Backbone of the sliding arm of a plate robot. Datum: wrist axis, x outward, z from the fixed outer arm's underside.

A 12 x 8 mm steel rail, 198 long, hangs from z = 17 on M3 screws every 25 mm from x = -208 to -33. Its runner, 27 wide, reaches up to z = 14. The beam slides over a bar of the outer arm with its top at z = 11.5, and carries the wrist motor, whose underside is at z = 22. The wrist shaft runs in two 10 x 19 x 5 bearings, z = 4.5 to 9.5 and 16.5 to 21.5. A gripper neck turns below, top at z = 11.9, with a 25 mm recess down to z = 2.5 and a stop groove of 15 mm radius for a 1.5 mm pin. On z = 21.5 stand a nut block (screws at x = -208.2) and a motor bracket (x = -24.2), both M3 at y = ±9.5, and a board on M2.5 at (-152, 10) and (-108, 10). A home sensor sits on z = 24.5, M2 at (15.8, -4.5). A cover 32 mm wide inside encloses it, with M3 screws at x = -13, z = 21. The rear meets a stop at x = -219.5. Crash: 180 N vertically at the wrist, 174 mm from the rail's support. 150 a year.

The crash bends the beam with 180 x 0.174 = 31 N m, and there are only a few millimetres of height for it. The steel rail helps: bolted on, it is about two and a half times as stiff as the beam, so the beam takes a little under a third. Its section, a 4.5 mm web with two 1.9 mm flanks, then sees about 95 MPa, which aluminium 6061-T6 stands.

I mill it from bar, 31.8 mm wide. The top comes first with the bearing seat, then the 28 mm channel underneath in which the rail lies.

At the wrist a 24 mm boss reaches down into the neck's recess, so both bearings sit in one bore, 7 mm apart. The bore is 0.05 mm over size for retaining compound and ends on a 1.5 mm lip. The nose rises to z = 24.5 to carry the sensor and give the cover's screws some metal. Screws for the block and bracket come up from the channel, with their heads sunk. The stop pin is bonded in a blind hole.

The model, in OpenSCAD:

```openscad
// Inner beam.

$fn = 96;
eps = 0.01;

REACH_IN = 305;
PITCH = [[1.6, 0.35], [2, 0.4], [2.5, 0.45], [3, 0.5], [4, 0.7], [5, 0.8], [6, 1.0], [8, 1.25]];
CLEAR = [[1.6, 1.8], [2, 2.4], [2.5, 2.9], [3, 3.4], [4, 4.5], [5, 5.5], [6, 6.6]];
COUNTERSINK = [[2.5, 4.7], [3, 5.6], [4, 8.96], [5, 11.2]];  // ISO 7046 up to M3, ISO 10642 above
LEAD_IN = 0.5;
WRIST_BOARD_HOLES = [[-22, 10], [22, 10]];
SENSOR_HOLE_X = -4.5;
ROOT_X = 85.5;
INNER_TIP_X = 6;
INNER_REAR = ROOT_X - REACH_IN;  // meets the stop when drawn in
BEAM_W = 31.8;
BEAM_Z = [12.5, 21.5];
BEAM_NOSE_Z = 24.5;
CHANNEL_W = 28;
CHANNEL_Z = 17;
Y_RAIL_X = -120.5;
Y_RAIL_PITCH = 25;
NUT_BLOCK_X = -214.2;
NUT_BLOCK_T = 12;
FOOT_SCREW_Y = 9.5;  // screws up through the beam, either side of the rail
INNER_SCREWS = [[-13, 21], [NUT_BLOCK_X + NUT_BLOCK_T / 2, 39.5]];
P_MOTOR_X = -27.35;
P_BRACKET_T = 6.35;
P_BEARING = [10, 19, 5];
P_BOSS_D = 24;
P_BOSS_Z = 3;
P_LIP_Z = 4.5;
P_STOP_R = 15;
P_STOP_D = 1.5;
P_STOP_L = 10;
P_STOP_OUT = 2.2;
P_SENSOR_X = 15.8;
BOND = 0.05;  // room for retaining compound
WRIST_BOARD_X = -130;

// The holes below go down from z = 0.
module bore(d, depth, lead_in = 0) {
    translate([0, 0, -depth]) cylinder(d = d, h = depth + eps);
    if (lead_in > 0)
        translate([0, 0, -lead_in])
            cylinder(r1 = d / 2, r2 = d / 2 + lead_in + eps, h = lead_in + eps);
}

// A blind hole that ends in the drill's point.
module drill(d, depth) {
    rotate_extrude()
        polygon([[0, -depth - 0.3 * d], [d / 2, -depth], [d / 2, eps], [0, eps]]);
}

// A blind thread, with its core hole running on under it.
module tap(d, depth) {
    pitch = lookup(d, PITCH);
    drill(d - pitch, depth + 1.8 * pitch);
    bore(d, depth);
}

module countersink(d, depth) {
    clear = lookup(d, CLEAR);
    bore(clear, depth, (lookup(d, COUNTERSINK) - clear) / 2);
}

Y_RAIL_HOLES = [for (k = [0 : 7]) (k - 3.5) * Y_RAIL_PITCH];
NUT_BLOCK_FEET = [for (s = [-1, 1]) [NUT_BLOCK_X + NUT_BLOCK_T / 2, s * FOOT_SCREW_Y]];
P_BRACKET_FEET = [for (s = [-1, 1]) [P_MOTOR_X + P_BRACKET_T / 2, s * FOOT_SCREW_Y]];

module round_tipped(width, rear) {
    translate([INNER_TIP_X, 0]) circle(d = width);
    translate([rear, -width / 2]) square([INNER_TIP_X - rear, width]);
}

module channel() {
    translate([-18 + INNER_REAR, -CHANNEL_W / 2, 0])
        linear_extrude(CHANNEL_Z)
            offset(r = 3.5) offset(delta = -3.5)
                square([-INNER_REAR, CHANNEL_W]);
}

floor_t = BEAM_Z[1] - CHANNEL_Z;

difference() {
    union() {
        translate([0, 0, BEAM_Z[0]])
            linear_extrude(BEAM_NOSE_Z - BEAM_Z[0])
                round_tipped(BEAM_W, INNER_REAR);
        translate([0, 0, P_BOSS_Z])
            cylinder(d = P_BOSS_D, h = BEAM_Z[0] - P_BOSS_Z + eps);
    }

    // Behind the nose the beam is lower
    translate([INNER_REAR - 1, -BEAM_W, BEAM_Z[1]])
        cube([-17 - INNER_REAR + 1, 2 * BEAM_W, BEAM_NOSE_Z - BEAM_Z[1] + 1]);
    channel();

    // Wrist bearing
    translate([0, 0, BEAM_NOSE_Z]) {
        bore(P_BEARING[1] + BOND, BEAM_NOSE_Z - P_LIP_Z, LEAD_IN);
        bore(P_BEARING[1] - 3, BEAM_NOSE_Z);
    }

    // Rail screws
    for (x = Y_RAIL_HOLES)
        translate([Y_RAIL_X + x, 0, BEAM_Z[1]]) bore(3, floor_t + eps);

    // Nut block and motor bracket screws, from below
    for (p = concat(NUT_BLOCK_FEET, P_BRACKET_FEET))
        translate([p[0], p[1], CHANNEL_Z]) rotate([180, 0, 0])
            countersink(3, floor_t + eps);

    // Wrist board
    for (p = WRIST_BOARD_HOLES)
        translate([WRIST_BOARD_X + p[0], p[1], BEAM_Z[1]]) bore(2.5, floor_t + eps);

    // Stop pin
    translate([P_STOP_R, 0, BEAM_Z[0]]) rotate([180, 0, 0])
        drill(P_STOP_D + BOND, P_STOP_L - P_STOP_OUT + 0.2);

    // The wrist's home sensor
    translate([P_SENSOR_X, 0, BEAM_NOSE_Z]) rotate(90) translate([SENSOR_HOLE_X, 0, 0])
        tap(2, 4.3);

    // Side screws
    for (s = [-1, 1])
        translate([INNER_SCREWS[0][0], s * BEAM_W / 2, INNER_SCREWS[0][1]])
            rotate([-90 * s, 0, 0])
                tap(3, 6.6);
}
```
